At the front end of a screw-driven stage the nut's bracket must run into two bought buffers, 15 mm in diameter and 20 mm long on M5 x 15 studs, and this piece holds them against 3.1 kN. It stands on the floor behind the screw's front support and also squares that support, whose rear face lies against it; measured from that face, the bracket must touch the buffers at 37 mm and squeezes them by 4 mm more at a stall, and its striking face is 34 mm wide, centred under the screw, from 2 mm above the floor upwards. The floor has M6 threads at x ±22 and 4 mm dowels, 5 mm proud, at x ±14.5, all 8.5 mm from the support, the screw turns 17 mm above the floor, and the yearly need is 100.

The bracket touches the buffers at 37 mm and they take 20, so the block is 17 mm thick. It is 16 mm high, which leaves 1 mm under the screw, and 58 mm wide. I mill it from 6061, with foot, sides and dowel holes in one set-up, because it squares the support.

The buffers sit 9 mm up and 8.5 mm to each side. There they clear the floor by 1.5 mm, the screw by 2.6 mm and each other by 2 mm, and stay within the striking face's width. A push that low hardly tips the block.

The dowels take the thrust: 3,100 / (2 x 4 x 4.1) = 95 MPa on the sides of their holes and 3,100 / (2 x 12.6) = 123 MPa of shear in the pins, or twice that if one bears alone. In an unhardened pin 246 MPa is near yield, so the two M6 are tightened to 10 N m: at about 8.3 kN each they grip the floor with 2 x 8,300 x 0.15 = 2,500 N before a pin is loaded, which leaves 600 N, or 48 MPa if one pin bears alone. The right dowel sits in a slot that is long across the stage, so spacing errors cannot bind it. The M6 heads are sunk 6.5 mm, and the M5 threads run right through.

The model, in CadQuery:

```python
"""Stop block.

The origin is in the middle of its foot: y runs to the rear from 8.5 mm behind the support's face, z up from the floor.
FLOAT_Y, FLANGE_Y and STOP_REAR count from the front of the stage's base instead.
"""

import cadquery as cq

CLEAR = {2: 2.2, 3: 3.4, 4: 4.5, 5: 5.5, 6: 6.6}
EDGE = 0.5
DOWEL_D = 4
DOWEL_ROOM = 6
REAM_STOCK, DOWEL_RUN_ON = 0.1, 1  # the drilled hole is so much narrower and deeper than the reamed one
SLOT_PLAY, SLOT_RUN = 0.04, 1  # a slot for the second dowel of a pair: so much wider than it, within 0.02, and its straight length
FLOAT_Y = 8
FLOAT_T = 20
STROKE = 180  # the working stroke
TRIP = STROKE / 2 + 2  # from mid-travel to where a limit sensor trips; from 200 mm/s the drive then stops within 2
END = TRIP + 3  # from mid-travel to where the bracket touches the buffers; at a stall they give 4
NUT_L = 40
FLANGE_T = 10
BRACKET_T = NUT_L - FLANGE_T
FLANGE_Y = 190
BUFFER_L = 20
FRONT_BUFFER_XS, FRONT_BUFFER_H = (-8.5, 8.5), 9
STOP_W, STOP_H, STOP_SCREW_XS, STOP_DOWEL_XS = 58, 16, (-22, 22), (-14.5, 14.5)
STOP_CBORE_D, STOP_CBORE = 11, 6.5
STOP_REAR = FLANGE_Y - BRACKET_T - END - BUFFER_L
STOP_T = STOP_REAR - FLOAT_Y - FLOAT_T


def dowel_hole(depth, d=DOWEL_D):
    reamed, bored = d / 2, (d - REAM_STOCK) / 2
    return (
        cq.Workplane("XZ")
        .polyline([
            (0, 0),
            (reamed + EDGE, 0),
            (reamed, EDGE),
            (reamed, depth),
            (bored, depth),
            (bored, depth + DOWEL_RUN_ON),
            (0, depth + DOWEL_RUN_ON),
        ])
        .close()
        .revolve(360, (0, 0, 0), (0, 1, 0))
    )


def dowel_slot(depth, d=DOWEL_D):
    """A blind slot along X, with a lead-in: its dowel bears in Y only."""
    width = d + SLOT_PLAY
    mouth = width + 2 * EDGE
    lead_in = cq.Workplane("XY").slot2D(SLOT_RUN + mouth, mouth).extrude(EDGE, taper=45)
    return cq.Workplane("XY").slot2D(SLOT_RUN + width, width).extrude(depth).union(lead_in)


left, right = STOP_DOWEL_XS

result = (
    cq.Workplane("XY")
    .box(STOP_W, STOP_T, STOP_H, centered=(True, True, False))
    .faces("|Z")
    .edges()
    .chamfer(EDGE)
    .faces(">Z")
    .workplane(origin=(0, 0, STOP_H))
    .pushPoints([(x, 0) for x in STOP_SCREW_XS])
    .cboreHole(CLEAR[6], STOP_CBORE_D, STOP_CBORE)
    .cut(dowel_hole(DOWEL_ROOM).translate((left, 0, 0)))
    .cut(dowel_slot(DOWEL_ROOM).translate((right, 0, 0)))
    .faces(">Y")
    .workplane(origin=(0, STOP_T / 2, FRONT_BUFFER_H))
    .pushPoints([(x, 0) for x in FRONT_BUFFER_XS])
    .hole(5)
)
```
